A pallet truck's chassis needs two identical upright side members, 400 a year. Measured from the body's rear face (x) and the floor (z), in mm, each meets a rear wall at x = 30.25 below z = 302, slanting to 8.25 above z = 340; a deck at z = 660; and a front tie at x = 339.25. Pivot bosses of 40 diameter sit at (148.3, 160), with 7 kN upward, and (215.3, 600), with 2 kN lengthwise, both from links 46 mm inboard of the plate's middle. A cross beam at x = 48 to 67, z = 250 to 330 presses down with up to 11 kN. M8 pump screws pass at x = 75 and 115, z = 365; hoses of 12 and 8 mm at (40, 411) and (300, 632). M12 x 1 switches screw in at x = 140.3, z = 557 and 643. M6 screws enter from below, at z = 92, x = 195 and 331. A castor wheel sweeps up to z = 100 between x = 225 and 305; its deck is welded to the plate's outer face at z = 128 to 137.5. Two lugs, 12.7 thick, are welded to the right plate's inner face at x = 133 and 267, z = 378 to 522. They hold the drive wheel, which brakes with up to 1.4 kN at the floor, 450 below their middle, and at full lock pulls square to the plate.

Everything here meets one plane, so a single flat plate does the job: S235, 12.7 mm thick, laser-cut and welded to its neighbours. The thickness leaves 3.3 mm of steel on each side of the M6 threads that are tapped 18 deep into its lower edge. It bears its loads: 7 kN on a 40 mm boss is 7000 / (40 x 12.7) = 14 MPa. The link's overhang also twists the plate, by 7000 x 46 = 322,000 N mm. If the narrowest strip, 89 high between arch and window, took all of it, the shear would be 322,000 / (0.3 x 89 x 12.7²) = 75 MPa, against 136 at yield. The drive wheel bends the right plate by 1400 x 450 = 630,000 N mm; on the 259 mm of steel beside the smaller window that is 630,000 / (259 x 12.7² / 6) = 90 MPa, against 235. The weakest place is lower, where the larger window leaves only 89 mm of steel. With the plate held at the castor's deck and the top deck, the lower one takes 1400 x 660 / 522.5 = 1770 N. At the window's top, 197.5 above it, that bends the plate by 1770 x 197.5 = 350,000 N mm, and 350,000 / (89 x 12.7² / 6) = 146 MPa, still below 235.

The rear edge follows the wall's slant, so it can be welded along its whole height. Boss holes are 40.2, which lets the bosses drop in before welding. An arch in the lower edge, 116 wide, rises to z = 116 and clears the castor wheel by 16 mm.

The 72 x 90 window passes the larger hose, and a 30 mm hole the smaller. A second window, 220 x 130, lies between the lower boss and the pump screws. Both have 25 mm corners. Small holes are drilled and threads tapped after welding. The plate is symmetrical through its thickness, so one piece serves both sides.

CAD program (build123d, mm):

```python
"""Cheek."""

import math
from build123d import *

T2 = 1.9
T6 = 6.35
T13 = 12.7
CLEAR = {3: 3.4, 4: 4.5, 5: 5.5, 6: 6.6, 8: 9, 10: 11}  # ISO 273, medium
SIDES = (-1, 1)  # below, above
NEST = 0.2  # play of a welded piece in a laser-cut seat
BODY_D = 350
BODY_HALF = 395
CORNER_R = 90
CORNER = (BODY_D - CORNER_R, BODY_HALF - CORNER_R)  # centre of the left front corner
HOOD_GAP = 2.5
SKIRT_TOP = 92
LEDGE_SCREWS_X = (195, 331)
WALL_T = T6
WALL_X = T2 + WALL_T  # front face of the rear wall
WALL_SET, WALL_KNEE, WALL_SLANT, WALL_BEND = 22, 300, 30, 8  # its lower part is cranked forward, more than 25 from the moving forks and their linkage, a finger's gap by ISO 13854
WALL_LOW_X = WALL_X + WALL_SET
DECK_R = CORNER_R - T2 - HOOD_GAP - T6
DECK_X = CORNER[0] + DECK_R
DECK_Z = 660
CHEEK_WINDOWS = [((62, 440), (72, 90)), ((185, 270), (220, 130))]
CHEEK_ARCH, CHEEK_HOSE_HOLE = (116, 24), 30
BOSS_D = 40
CASTOR_AT = (265, 245)
PUMP_Z = 365
PUMP_SCREWS_X = (75, 115)
STROKE = 120
LEVER_L = 190
LEVER_ANGLE = math.asin(STROKE / 2 / LEVER_L)
REACH = (LEVER_L * math.cos(LEVER_ANGLE), STROKE / 2)  # from a pivot on the fork frame to its pivot on the chassis
SHAFT_AT = (-32, 100)
MAST_PIN_AT = (35, 540)  # the upper link's pivot on the fork frame
LOW_PIVOT = (SHAFT_AT[0] + REACH[0], SHAFT_AT[1] + REACH[1])
HIGH_PIVOT = (MAST_PIN_AT[0] + REACH[0], MAST_PIN_AT[1] + REACH[1])
HEIGHT_SWITCHES = [(HIGH_PIVOT[0] - 75, HIGH_PIVOT[1] + s * 43) for s in SIDES]  # the left upper link covers one in the first 7 mm of the stroke, the other in the last
PLUNGER_PORT = (300, 632)


def pierce(d, *spots):
    with Locations(*spots):
        Circle(d / 2, mode=Mode.SUBTRACT)


def window(size, radius, *spots):
    with Locations(*spots):
        RectangleRounded(size[0], size[1], radius, mode=Mode.SUBTRACT)


def drill(d, depth, *seats):
    """Holes down from each seat; depth is that of the full diameter."""
    with Locations(*seats):
        Cylinder(d / 2, depth, align=(Align.CENTER, Align.CENTER, Align.MAX), mode=Mode.SUBTRACT)


def contour(*corners):
    """A face through corners (x, y) or (x, y, radius), listed anticlockwise."""
    runs = []
    for k, (x, y, *radius) in enumerate(corners):
        here = Vector(x, y)
        if not radius:
            runs.append([here])
            continue
        back, on = ((Vector(*corners[j % len(corners)][:2]) - here).normalized() for j in (k - 1, k + 1))
        half = math.radians(back.get_angle(on)) / 2
        leg, bulge = radius[0] / math.tan(half), radius[0] / math.sin(half) - radius[0]
        runs.append([here + back * leg, here + (back + on).normalized() * bulge, here + on * leg])
    edges = []
    for run, following in zip(runs, runs[1:] + runs[:1]):
        if len(run) == 3:
            edges.append(Edge.make_three_point_arc(*run))
        if (following[0] - run[-1]).length > 1e-6:
            edges.append(Edge.make_line(run[-1], following[0]))
    return Face(Wire(edges))


def at(point, axis, across=None):
    return Location(Plane(point, x_dir=across, z_dir=axis))


DOWN = (0, 0, -1)


def wall_face(depth):
    """The two bends, from below, of the line that lies so deep in the rear wall from its rear face."""
    low = WALL_KNEE + depth * math.tan(math.radians(WALL_SLANT / 2))
    return [(T2 + depth + WALL_SET, low, WALL_BEND + depth), (T2 + depth, low + WALL_SET / math.tan(math.radians(WALL_SLANT)), WALL_BEND + WALL_T - depth)]


with BuildPart() as cheek:
    with BuildSketch(Plane.XZ):
        add(contour((WALL_LOW_X, SKIRT_TOP), (DECK_X, SKIRT_TOP), (DECK_X, DECK_Z), (WALL_X, DECK_Z), *wall_face(WALL_T)[::-1]))
        window((CHEEK_ARCH[0], 2 * CHEEK_ARCH[1]), 15, (CASTOR_AT[0], SKIRT_TOP))  # over the castor's wheel
        for middle, size in CHEEK_WINDOWS:
            window(size, 25, middle)
        pierce(BOSS_D + NEST, LOW_PIVOT, HIGH_PIVOT)
        pierce(CLEAR[8], *[(x, PUMP_Z) for x in PUMP_SCREWS_X])
        pierce(12, *HEIGHT_SWITCHES)  # tapped M12 x 1
        pierce(CHEEK_HOSE_HOLE, PLUNGER_PORT)
    extrude(amount=T13 / 2, both=True)
    drill(6, 18, *[at((x, 0, SKIRT_TOP), DOWN) for x in LEDGE_SCREWS_X])

result = cheek.part
```
